An M8 bolt crosses a welded steel box tube at mid-height and holds the outer running-gear beam of a small tracked vehicle. The tube is 20 mm wide in the bolt's direction, 40 mm high and has 1.5 mm walls; a nut bears on one side and a flat spacer or plate on the other, both flush with the tube, and the bolt is tightened to about 10 kN. We need a part that lets the tube take this clamping force without caving in and keeps water out of it; the holes in the tube will be cut to suit, and ten are needed for the year's single vehicle.

The clamping force has to pass from one side of the tube to the other without loading its thin walls, so I put a steel sleeve right through. It is as long as the tube is wide, 20 mm, and its 8.5 mm bore clears the bolt.

With 12 mm outside, its section is π/4 × (12² − 8.5²) = 56 mm². At 10 kN that is about 177 MPa, below the 235 MPa yield of S235, which also welds readily to the tube.

Each end has a 1.2 mm outside chamfer. The weld fills it, which gives the end its full bearing face, seals the hole and can be dressed flush, so that nut and spacer still sit flat. The sleeve is turned and drilled from bar in one simple operation.

The model, in OpenSCAD:

```openscad
// Short liner M8.

$fn = 96;

TUBE_W = 20;
// sleeves welded into the tubes where bolts pass
LINER_D = 12;
LINER_BORE = 8.5;
WELD_CHAMFER = 1.2;

module sleeve(d, bore, length, edge = 0.4) {
    rotate_extrude()
        polygon([
            [bore / 2, 0],
            [d / 2 - edge, 0],
            [d / 2, edge],
            [d / 2, length - edge],
            [d / 2 - edge, length],
            [bore / 2, length]
        ]);
}

length = TUBE_W;

sleeve(LINER_D, LINER_BORE, length, WELD_CHAMFER);
```
